Each 0.2 µL step on a pipette's volume dial has to be felt, and the dial must stay centred on it against about 4 N·mm of drag from the counter. The dial gear has 50 V teeth, 0.55 mm deep with their tips at 7.5 mm radius, and one gap faces a fixed 1.2 mm axle that stands 8.4 mm behind the gear's centre. The spring lies flat on two posts, 10.1 mm to either side of that centre, where 1.8 mm screws pass and the frame's feet clamp it; 1.2 mm pegs stand 10.8 mm to the side and 2.5 mm behind the centre, the handle leaves 12.6 mm of radius, and a run through the whole range makes 900 clicks, in a device that is steamed at 121 °C and made 60,000 times a year.

A flat spring can carry both fingers and both feet in one stamping, with no bends. I use 0.4 mm strip of 301, which is springy and stands the steam.

Each finger is 0.5 mm wide and curves round the gear for about 10.6 mm beyond its foot. A straight beam of that length would have 2 N/mm, but this one bends through a = 67° at 9.1 mm radius, which stiffens it. With (a - sin a cos a) / 2 = 0.4, it has 193,000 x 0.0042 / (0.4 x 9.1³), or 2.7 N/mm. The teeth hold a nose 0.3 mm out at rest and lift it 0.6 mm at the crest, so it presses with 0.8 to 1.6 N. Its lever at the root is 9.1 x sin 67°, or 8.4 mm, and the strain there is then 1.6 x 8.4 x 0.25 / (193,000 x 0.0042) = 0.4%, which spring strip recovers from.

The noses sit two tooth gaps to each side of the axle. Whole gaps make them drop together, and at one gap they would hit the axle. A 1.8 mm wide bridge joins the feet round the back, and peg holes of 1.25 mm fix the noses' position.

Sharp corners at the fingers' roots would double that strain or worse, just where every click bends them. I round them to 0.2 mm on both sides of each finger, which brings the handbook factor down to about 1.25 and the strain there to 0.5%. A life test must still watch them.

CAD program (CadQuery, mm):

```python
"""Click spring."""

from math import cos, radians, sin, tan
import cadquery as cq

PLAY = 0.1
POST_X = 10.1
FOOT_D = 3.6
PEG_X = 10.8
PEG_Y = 2.5
PEG_D = 1.2
CLEAR_D = 2
CLICKS = 50
CLICK_T, CLICK_GAP, FINGER_R, FINGER_W = 0.4, 2, 9.1, 0.5  # a nose lies two gaps to each side of the axle
NOSE_R, NOSE_RAMP = 6.85, 40  # drawn free; the teeth hold it 0.3 further out
ROOT_R = 0.2  # rounds both sides of each finger's root, where every click bends it


def both(x, y=0):
    return [(x, y), (-x, y)]


def slot_arc(radius, start, end, width):
    """A round-ended slot along an arc about the origin, CLICK_T thick."""

    def at(r, angle, along=0):
        a = radians(angle)
        return (r * cos(a) - along * sin(a), r * sin(a) + along * cos(a))

    inner, outer, mid = radius - width / 2, radius + width / 2, (start + end) / 2
    return (
        cq.Workplane("XY")
        .moveTo(*at(inner, start))
        .threePointArc(at(inner, mid), at(inner, end))
        .threePointArc(at(radius, end, width / 2), at(outer, end))
        .threePointArc(at(outer, mid), at(outer, start))
        .threePointArc(at(radius, start, -width / 2), at(inner, start))
        .close()
        .extrude(CLICK_T)
    )


nose, back, half = 90 - CLICK_GAP * 360 / CLICKS, FINGER_R + FINGER_W / 2, 0.7
shoulder = NOSE_R + half * tan(radians(NOSE_RAMP))
tooth = (
    cq.Workplane("XY")
    .polyline([(NOSE_R, 0), (shoulder, -half), (back, -half), (back, half), (shoulder, half)])
    .close()
    .extrude(CLICK_T)
    .edges("|Z")
    .fillet(0.15)
    .rotate((0, 0, 0), (0, 0, 1), nose)
)
finger = slot_arc(FINGER_R, 0, nose - 3, FINGER_W).union(tooth)  # the arc ends inside the tooth
bridge = slot_arc(11.2, 10, 170, 1.8)

feet = cq.Workplane("XY").pushPoints(both(POST_X)).circle(FOOT_D / 2).extrude(CLICK_T)
eyes = cq.Workplane("XY").pushPoints(both(PEG_X, PEG_Y)).circle(PEG_D / 2 + 0.6).extrude(CLICK_T)
clearances = cq.Workplane("XY").pushPoints(both(POST_X)).circle(CLEAR_D / 2).extrude(CLICK_T)
peg_holes = (
    cq.Workplane("XY")
    .pushPoints(both(PEG_X, PEG_Y))
    .circle((PEG_D + PLAY / 2) / 2)
    .extrude(CLICK_T)
)

# the four upright edges where the fingers leave the feet
reach = FINGER_R + FINGER_W
roots = cq.selectors.BoxSelector((-reach, 1, CLICK_T / 4), (reach, FOOT_D / 2, CLICK_T * 3 / 4))

spring = (
    bridge.union(eyes)
    .union(feet)
    .union(finger)
    .union(finger.mirror("YZ"))
    .edges(roots)
    .fillet(ROOT_R)
    .cut(clearances)
    .cut(peg_holes)
)

result = spring
```
